Soft crawler tyres run without air and need an insert of three layers. You are designing the side layer, which lies on each side of a 10 mm middle layer and is glued to it. It holds up the tyre's shoulder but must let the lower sidewall fold round a rock.

Taking the wheel's centre as datum, the layer starts 5 mm to the side. The casing's inside is about 20 mm to the side. In the smaller of our two tyres it is 132 mm across at 15 mm to the side; the larger one has about 136 mm there. The rim is 68 mm across, and the middle layers are 134.8 and 139.8 mm. A wheel may carry half the car's 27 N. Water gets in. We use 1,200 a year, in both tyres.

A flat ring does the job, die-cut from 10 mm foam sheet. At 1,200 a year a simple knife pays for itself, and sheet of the middle layer's thickness means one material to stock. It has to be closed-cell foam, because water gets in: each ring is 59 cm³, and in open-cell foam it could soak up nearly 60 g.

The smaller tyre sets the outside. At 131 mm the ring's outer corner, 15 mm from the wheel's centre, clears that casing by about 0.5 mm. In the larger tyre the gap is nearly 3 mm, which I accept to keep one size for all wheels.

The 98 mm hole leaves a band 16.5 mm wide under the shoulder. Between the hole and the rim there are 15 mm without side foam, and there the sidewall can fold. A ring that reached down to the rim would stiffen the very part that has to give.

CAD program (build123d, mm):

```python
"""Foam wall, the side layer. z = 0 is the face glued to the middle layer, 5 mm from the wheel's centre; z points away from that centre."""

from build123d import *

AXLE = (0, 0)
FOAM_T = 10
FOAM_WALL = (98, 131)
UP = (Align.CENTER, Align.CENTER, Align.MIN)
DOWN = (Align.CENTER, Align.CENTER, Align.MAX)


def bore(plane, places, d, depth):
    """Plain holes, down from a plane."""
    with Locations(plane), Locations(*places):
        Cylinder(d / 2, depth, align=DOWN, mode=Mode.SUBTRACT)


def level(z):
    return Plane.XY.offset(z)


def flat_ring(inside, outside, thick):
    with BuildPart() as ring:
        Cylinder(outside / 2, thick, align=UP)
        bore(level(thick), [AXLE], inside, thick)
    return ring.part


result = flat_ring(*FOAM_WALL, FOAM_T)
```
